This end bracket of a servo motor holds the floating bearing, the encoder and the terminal box. Datum: axis at the frame's rear face, z forward, y up.

- Frame: bore 121 mm; M5 threads on a 137 mm circle at 30° and every 90° on; 3 mm dowel at (54, 37.8).
- Bearing 6204 (47 x 14), front face z = -6, 843 N radial. It slides against a 46.2 mm wave washer, 2 mm high, and must not creep.
- Connection board: rear face z = 10.4, opening 54 mm; its plug at (0, 44.5) reaches z = -5.6.
- Encoder: 72 mm bore, seat z = -30, rim z = -27.2; three M4 screws on a 60 mm circle at 90° and every 120°, dowel at 240°. A 72 x 1.5 mm O-ring in the bore's mouth seals against the bracket's face at z = -27.
- Terminal box: underside y = 69.5, 56 x 27 mm, centred at x = -13.5, z = -13.5. M3 screws 23.7 and 9.2 mm from that centre; two 2.8 mm pins on its long midline, 23.7 mm out. Four 2.2 mm leads pass down, inside a 37 x 23.5 mm gasket that the box presses on the bracket.
- One earth screw; IP67; 20,000 yearly.

Three faces carry neighbours, so one casting holds them in position. A gravity die in A356 forms the pockets, and a slide opens the 30 x 17 mm lead window through the top pad. Turning then finishes the frame spigot, bearing seat and encoder register.

The seat is 47.02 mm, so the bearing can slide. An O-ring in a groove grips its outer ring against creep, and the seat's end leaves 2 mm for the wave washer. Five ribs tie the boss to the rim over a 3.5 mm rear wall.

The boss runs forward as a thin collar to z = 8.5, 1.9 mm short of the connection board. It leads the bearing in and keeps loose leads off the shaft.

The encoder register is 71.96 mm across and 3 mm high, with its screws in the seating face. The earth screw has a spot-faced boss of bare metal. M3 threads and two 3.1 mm holes take the terminal box.

The part in CadQuery (millimetres):

```python
"""Rear bracket."""

import math
import cadquery as cq

FLANGE = 130
FLANGE_CORNER_D = 165
BODY, ARM_W, RELIEF_R, ARM_R = 129.5, 83, 12, 1.2
FRONT_L = 17.5
FRAME_L = 68
REAR_L = 27
FRAME_Z = -FRONT_L
REAR_Z = FRAME_Z - FRAME_L
TIE_PCD, TIE_ANGLE = 137, 30
REAR_BORE = 121
SPIGOT_L, SPIGOT_WALL = 5.5, 3.5
DOWEL_D = 3
DOWEL_DEPTH = 5
DOWEL_AT = (54, 37.8)
DOWEL_PRESS, DOWEL_SLIP_D = 0.01, 3.1  # each pin is tight in one piece and free in the other
CORNER_CORE_D, CORNER_CORE_AT = 7.5, (57, -34.5)  # lightens the brackets' corners
GRAVITY_STOCK = 1
DRAFT, CORE_DRAFT, CAST_R, RIB_W = 1, 3, 1, 3
LEAD_IN, SLIP = 0.5, 0.04
GLAND_DEPTH = 1.2
GLAND_W = 2
GLAND_AT = 1.5
PITCH = {2.5: 0.45, 3: 0.5, 4: 0.7, 5: 0.8}
CLEAR = {2.5: 2.9, 3: 3.4, 4: 4.5, 5: 5.5}
DRILL_POINT, MOUTH = 140, 0.3
BASE_TAP = (4, 9, 11.5)
EARTH_TAP = (4, 8.5, 11)
BOX_TAP = (3, 5.3, 6.2)
REAR_BEARING = (20, 47, 14, 28.6)
REAR_BEARING_Z = -91.5
REAR_BOSS_D, REAR_BOSS_Z, REAR_HOLE_D, REAR_WALL, REAR_RIB_Z = 55, -6, 26, 3.5, -14
GUARD_Z, GUARD_D, GUARD_BORE = 8.5, 52, 48  # the rear boss runs on to the connection board: it leads the bearing in and keeps the leads off the shaft
SCREW_BOSS_D, SPOT_FACE_D = 9, 10
REAR_WAVE = (46.2, 38.6, 0.46, 4, 2, 3.8, 140)
EARTH_R = 34
EARTH_ANGLE = 120
PAD_Y, PAD_W = 69.5, 56
WINDOW, WINDOW_R = (30, 17), 4  # the leads' way through the pad
POWER_X = -13.5
FOOT_EDGE = 4.3
BOX_PIN_L = 2.5
REGISTER_D = 72
REGISTER_H = 3
BASE_PCD, BASE_DOWEL_ANGLE = 60, 240


def spun(point, angle):
    (x, y), a = point, math.radians(angle)
    return (x * math.cos(a) - y * math.sin(a), x * math.sin(a) + y * math.cos(a))


def ring_of(point, count, start=0):
    return [spun(point, start + 360 * k / count) for k in range(count)]


def slope(angle):
    return math.tan(math.radians(angle))


TIES = ring_of((TIE_PCD / 2, 0), 4, TIE_ANGLE)
CORNER_CORES = ring_of(CORNER_CORE_AT, 4)
BASE_SCREWS = ring_of((BASE_PCD / 2, 0), 3, 90)
BASE_DOWEL_AT = spun((BASE_PCD / 2, 0), BASE_DOWEL_ANGLE)
EARTH_AT = spun((EARTH_R, 0), EARTH_ANGLE)
PAD_SCREWS = [(POWER_X + side * (PAD_W / 2 - FOOT_EDGE), z) for side in (1, -1) for z in (-FOOT_EDGE, FOOT_EDGE - REAR_L)]
PAD_PINS = [(POWER_X + side * (PAD_W / 2 - FOOT_EDGE), -REAR_L / 2) for side in (1, -1)]


def facing_back(z):
    """A plane that looks toward -z; its second coordinate runs toward -y."""
    return cq.Plane((0, 0, z), (1, 0, 0), (0, 0, -1))


def section(points):
    """A closed outline of (x, y) or (x, y, corner radius)."""
    corners = [p[:2] for p in points]
    sketch = cq.Sketch().polygon([*corners, corners[0]])
    for x, y, radius in (p for p in points if len(p) > 2):
        sketch = sketch.vertices(cq.selectors.NearestToPointSelector((x, y, 0))).fillet(radius).reset()
    return sketch


def turned(points):
    """A section of (radius, z) or (radius, z, corner radius), revolved."""
    return cq.Workplane("XZ").placeSketch(section(points)).revolve(360, (0, 0, 0), (0, 1, 0))


def outside_of(contour, clear):
    """What the lathe takes off round a contour that starts on the end face and runs back and outward."""
    (r0, z0), (_, z1) = contour[0], contour[-1]
    past = z0 + math.copysign(clear, z0 - z1)
    return turned([(r0, past), *contour, (FLANGE, z1), (FLANGE, past)])


def inside_of(contour, clear):
    """What the lathe takes out of a bore whose contour starts at the mouth."""
    (r0, z0), (_, z1) = contour[0], contour[-1]
    past = z0 + math.copysign(clear, z0 - z1)
    return turned([(0, past), (r0, past), *contour, (0, z1)])


def gland(d, z0, z1, way=-1):
    """An O-ring's groove in a spigot of diameter d, or with way = 1 in a bore."""
    floor, mouth = d / 2 + way * GLAND_DEPTH, d / 2 - way * LEAD_IN
    return turned([(floor, z0), (mouth, z0), (mouth, z1), (floor, z1)])


def drafted(d, tip, root, draft=CORE_DRAFT, radius=0, blend=0):
    """A cast boss or core pin: diameter d at z = tip, growing toward z = root, with a radius at the tip and a blend into the face at its root."""
    wide, sunk = d / 2 + abs(root - tip) * slope(draft), root + math.copysign(0.2, root - tip)
    foot = [(wide, root, blend), (wide + blend, root), (wide + blend, sunk), (0, sunk)] if blend else [(wide, root), (0, root)]
    return turned([(0, tip), (d / 2, tip, radius) if radius else (d / 2, tip), *foot])


def cored(plane, outline, depth, draft=CORE_DRAFT, radius=CAST_R):
    """A casting's body or the die steel that forms a pocket: it narrows from its outline and has a rounded floor."""
    steels = []
    for face in outline:
        mouth = face.outerWire()
        floor = mouth.offset2D(-depth * slope(draft), "intersection")[0].moved(cq.Location((0, 0, depth)))
        steel = cq.Workplane(obj=cq.Solid.makeLoft([mouth, floor]))
        if radius:
            steel = steel.faces(">Z").edges().fillet(radius)
        steels.append(steel.val().moved(plane.location))
    return cq.Workplane(obj=cq.Compound.makeCompound(steels))


def hole(d, depth, thread=None):
    """A drilled hole from z = 0 down, with a chamfered mouth; thread: (diameter, depth) at its top."""
    wide, deep = thread or (d, None)
    steps = [(wide / 2, -deep), (d / 2, -deep)] if thread else []
    point = d / 2 / slope(DRILL_POINT / 2)
    return turned([(0, 0), (wide / 2 + MOUTH, 0), (wide / 2, -MOUTH), *steps, (d / 2, -depth), (0, -depth - point)])


def tapped(size, deep, drilled):
    return hole(size - PITCH[size], drilled, (size, deep))


def dowel_hole(tight):
    return hole(DOWEL_D - DOWEL_PRESS if tight else DOWEL_SLIP_D, DOWEL_DEPTH)


def placed(tool, points, turn=0):
    """Copies of a tool at some points, each turned about its x axis."""
    return cq.Workplane(obj=cq.Compound.makeCompound([tool.val().moved(cq.Location(p, (turn, 0, 0))) for p in points]))


def corners_of(face):
    """The vertices at which a face's outline doesn't run on smoothly."""
    ends = [(e.positionAt(end), e.tangentAt(end)) for e in face.Edges() for end in (0, 1)]
    ways = [(v, [way for at, way in ends if (at - v.Center()).Length < 1e-5]) for v in face.Vertices()]
    return [v for v, (a, b) in ways if abs(a.dot(b)) < 0.999]


def body_outline(pad):
    """The body's cross shape seen from the front, its corners relieved behind the four screws that hold the motor by its front flange; pad: the height of the terminal box's pad."""
    b, a = BODY / 2, ARM_W / 2
    left, right = POWER_X - PAD_W / 2, POWER_X + PAD_W / 2  # the pad's left side is flush with the arm
    return section([
        (a, -b, ARM_R), (a, -a, RELIEF_R), (b, -a, ARM_R),
        (b, a, ARM_R), (a, a, RELIEF_R), (a, b, ARM_R),
        (-a, b, ARM_R), (-a, a, RELIEF_R), (-b, a, ARM_R),
        (-b, -a, ARM_R), (-a, -a, RELIEF_R),
        (left, -pad, ARM_R), (right, -pad, ARM_R), (right, -b, ARM_R),
    ])


def sectors(inner, outer, ribs, bosses, radius):
    """The fields between radial ribs and screw bosses."""
    fields = cq.Sketch().circle(outer).circle(inner, mode="s")
    for angle in ribs:
        fields = fields.push([spun(((outer + 1) / 2, 0), angle)]).rect(outer + 1, RIB_W, angle, mode="s").reset()
    for x, y in bosses:
        fields = fields.push([(x / 2, y / 2)]).slot(math.hypot(x, y), SCREW_BOSS_D, math.degrees(math.atan2(y, x)), mode="s").reset()
    return [face.fillet2D(radius, corners_of(face)) for face in fields.clean()]


REAR_SPIGOT_D = REAR_BORE - SLIP
REAR_SEAT_D = REAR_BEARING[1] + 0.02
REAR_SEAT_Z = REAR_BEARING_Z - REAR_BEARING[2] - REAR_WAVE[4] - REAR_Z
CREEP_GLAND = tuple(REAR_BEARING_Z - REAR_Z - (REAR_BEARING[2] + side * GLAND_W) / 2 for side in (1, -1))
REGISTER_Z = -REAR_L - REGISTER_H
REAR_SPIGOT = [(REAR_SPIGOT_D / 2 - LEAD_IN, SPIGOT_L), (REAR_SPIGOT_D / 2, SPIGOT_L - 1), (REAR_SPIGOT_D / 2, 0), (FLANGE_CORNER_D / 2 + 1, 0)]
REAR_GLAND = (GLAND_AT, GLAND_AT + GLAND_W)
REAR_BORES = [(GUARD_D / 2 + 1, GUARD_Z), (GUARD_BORE / 2 + LEAD_IN, GUARD_Z), (GUARD_BORE / 2, GUARD_Z - 1), (GUARD_BORE / 2, REAR_BOSS_Z), (REAR_SEAT_D / 2, REAR_BOSS_Z - 1),
              (REAR_SEAT_D / 2, REAR_SEAT_Z), (REAR_HOLE_D / 2 - 1, REAR_SEAT_Z)]
REAR_REGISTER = [(REAR_HOLE_D / 2 - 1, REGISTER_Z), ((REGISTER_D - SLIP) / 2 - LEAD_IN, REGISTER_Z), ((REGISTER_D - SLIP) / 2, REGISTER_Z + LEAD_IN), ((REGISTER_D - SLIP) / 2, -REAR_L), (FLANGE_CORNER_D / 2 + 1, -REAR_L)]


def lead_window():
    """The slide that opens the way from the winding to the terminal box."""
    plane = cq.Plane((POWER_X, PAD_Y + GRAVITY_STOCK + 1, -REAR_L / 2), (1, 0, 0), (0, -1, 0))
    mouth = cq.Sketch().rect(*WINDOW).vertices().fillet(WINDOW_R).reset()
    return cored(plane, mouth, 27, 2, radius=0)


def cast_rear_bracket():
    """As it leaves the die, which parts at the face toward the frame."""
    room = REAR_BORE / 2 - SPIGOT_WALL - 1
    casting = (
        cored(facing_back(GRAVITY_STOCK), body_outline(PAD_Y + GRAVITY_STOCK + 0.5), REAR_L + 2 * GRAVITY_STOCK, DRAFT, radius=0)
        .union(drafted(REAR_BORE + 2 * GRAVITY_STOCK, SPIGOT_L, GRAVITY_STOCK, DRAFT, blend=CAST_R))
        .union(drafted(REGISTER_D + 2 * GRAVITY_STOCK, REGISTER_Z - GRAVITY_STOCK, -REAR_L - GRAVITY_STOCK, blend=CAST_R))
    )
    # the inside: a bearing boss with five ribs and an earth boss
    earth_boss = (
        cq.Workplane("XY", origin=(0, 0, REAR_RIB_Z))
        .center(EARTH_R / 2, 0)
        .slot2D(EARTH_R + SCREW_BOSS_D - 0.4, SCREW_BOSS_D - 0.4)
        .extrude(REAR_BOSS_Z + GRAVITY_STOCK - REAR_RIB_Z, taper=CORE_DRAFT)
        .rotate((0, 0, 0), (0, 0, 1), EARTH_ANGLE)
    )
    fields = sectors(REAR_BOSS_D / 2, room - 0.5, (-30, -150, -210, -270, -330), [(x, -y) for x, y in (*BASE_SCREWS, EARTH_AT)], 2)
    corner_core = drafted(CORNER_CORE_D - 1.6, REAR_WALL - REAR_L, 2, 2, radius=CAST_R)
    return (
        casting
        .cut(drafted(2 * room, REAR_RIB_Z, SPIGOT_L + 1))
        .union(drafted(GUARD_D, GUARD_Z + GRAVITY_STOCK, REAR_RIB_Z))
        .union(earth_boss)
        .cut(cored(facing_back(REAR_RIB_Z), fields, REAR_L - REAR_WALL + REAR_RIB_Z))
        .cut(placed(corner_core, [(x, y, 0) for x, y in CORNER_CORES]))
        .cut(drafted(REAR_BEARING[1] - 3 * GRAVITY_STOCK, REAR_SEAT_Z + GRAVITY_STOCK, GUARD_Z + 2, 1.5, CAST_R))
        .cut(drafted(REAR_HOLE_D, REGISTER_Z - GRAVITY_STOCK, REAR_SEAT_Z + 2))
        .cut(lead_window())
    )


bracket = (
    cast_rear_bracket()
    .cut(outside_of(REAR_SPIGOT, 1))
    .cut(gland(REAR_SPIGOT_D, *REAR_GLAND))
    .cut(inside_of(REAR_BORES, 2))
    .cut(gland(REAR_SEAT_D, *CREEP_GLAND, way=1))
    .cut(outside_of(REAR_REGISTER, 2))
    .cut(cq.Workplane("XY").box(2 * FLANGE, 10, 4 * REAR_L).translate((0, PAD_Y + 5, 0)))
    .cut(cq.Workplane("XY").pushPoints(TIES).circle(CLEAR[5] / 2).extrude(1.5 * REAR_L, both=True))
    .cut(placed(dowel_hole(tight=False), [(*DOWEL_AT, 0)]))
    .cut(placed(dowel_hole(tight=True), [(*BASE_DOWEL_AT, REGISTER_Z)], 180))
    .cut(cq.Workplane("XY", origin=(*EARTH_AT, REAR_BOSS_Z)).circle(SPOT_FACE_D / 2).extrude(2 * GRAVITY_STOCK))
    .cut(placed(tapped(*EARTH_TAP), [(*EARTH_AT, REAR_BOSS_Z)]))
    .cut(placed(tapped(*BASE_TAP), [(*p, REGISTER_Z) for p in BASE_SCREWS], 180))
    .cut(placed(tapped(*BOX_TAP), [(x, PAD_Y, z) for x, z in PAD_SCREWS], -90))
    .cut(placed(hole(DOWEL_SLIP_D, BOX_PIN_L + LEAD_IN), [(x, PAD_Y, z) for x, z in PAD_PINS], -90))
)

result = bracket
```
